A wrist joint's gear cup has to drive the bearing's inner ring, and this hub sits between the two. With the ring's rear face as datum: the ring is 20 mm in bore, Ø26 outside and 8 mm wide, and an output flange fills its bore from the front to 4.4 mm before the datum. The cup's Ø21 boss meets the hub 3 mm behind the datum and must be centred there. Six M3 screws on Ø14, at 2.8 kN each, draw flange, hub and cup together, and two Ø2.5 pins on Ø15.5 run through all three. Keep a Ø7 way through the middle. Torque peaks at 12 N m and reaches 21 when a brake closes in motion. The parts are greased. Quantity: 300 a year.

Greasy friction under six screws carries 6 x 2,800 x 0.10 x 0.007 = 11.8 N m, just under the peak. The two pins must carry the rest, so their holes are reamed to Ø2.48 and grip the pins.

The screws pull at 7 mm radius, but the bearing ring supports the hub only beyond 10 mm, so the hub tends to dish. It is therefore 7 mm thick at the screws. A Ø19.99 spigot, 4 mm long, fills the ring's bore and leaves 0.4 mm to the flange, so the ring is clamped between the two.

Outside the spigot a Ø25 disc bears on the ring. After the chamfers it touches from Ø20.8 to Ø24.4, or 128 mm², and 16.8 kN makes 131 MPa. Aluminium 7075-T6 takes this with a wide margin and turns easily.

A recess in the back, Ø21 and 1 mm deep, centres the gear cup. Turning, drilling and reaming make the whole piece.

CAD program (OpenSCAD, mm):

```openscad
// Small output hub. The rear face of the bearing's inner ring, the datum, is at z = 19; +Z points back, to the gear cup.

$fn = 96;
eps = 0.01;

GEAR_BACK = 33;
HUB_SPIGOT = 4;
PIN_FIT = 0.02;
REGISTER_PLAY = 0.01;  // on the diameters that centre the gear

cup_l = 11;
boss_d = 21;
bearing = [20, 36, 8];
hub_d = 25;
hub_t = 3;
hub_pcd = 14;
hub_n = 6;
hub_hole = 3.2;
pin_d = 2.5;
pin_pcd = 15.5;
way_d = 7;

cup_z = GEAR_BACK - cup_l;
bearing_back = cup_z - hub_t;

bore = way_d / 2;
seat = (bearing[0] - REGISTER_PLAY) / 2;
front = bearing_back - HUB_SPIGOT;
rim_z = cup_z + 1;

output_hub_section = [
    [bore, front],
    [seat, front, 0.4],
    [seat, bearing_back],
    [hub_d / 2, bearing_back, 0.3],
    [hub_d / 2, rim_z, 0.3],
    [boss_d / 2, rim_z, 0.3],
    [boss_d / 2, cup_z],
    [bore, cup_z]
];

function xy(p) = [p[0], p[1]];

// The point at a distance from one corner towards another.
function towards(corner, other, distance) =
    corner + (other - corner) * distance / norm(other - corner);

// The outline through (r, z) corners; a third number chamfers that corner.
function chamfered(corners) =
    let (n = len(corners))
    [for (i = [0 : n - 1])
        let (corner = corners[i])
        each len(corner) == 2
            ? [corner]
            : [for (k = [n - 1, 1])
                towards(xy(corner), xy(corners[(i + k) % n]), corner[2])]];

// Through holes on a bolt circle.
module hole_circle(pcd, count, d, start = 0) {
    for (k = [0 : count - 1])
        rotate([0, 0, start + k * 360 / count])
            translate([pcd / 2, 0, front - eps])
                cylinder(d = d, h = rim_z - front + 2 * eps);
}

difference() {
    rotate_extrude()
        polygon(chamfered(output_hub_section));

    hole_circle(hub_pcd, hub_n, hub_hole);

    // Two pins between the hub screws key the gear cup and the flange to the hub.
    hole_circle(pin_pcd, 2, pin_d - PIN_FIT, 180 / hub_n);
}
```
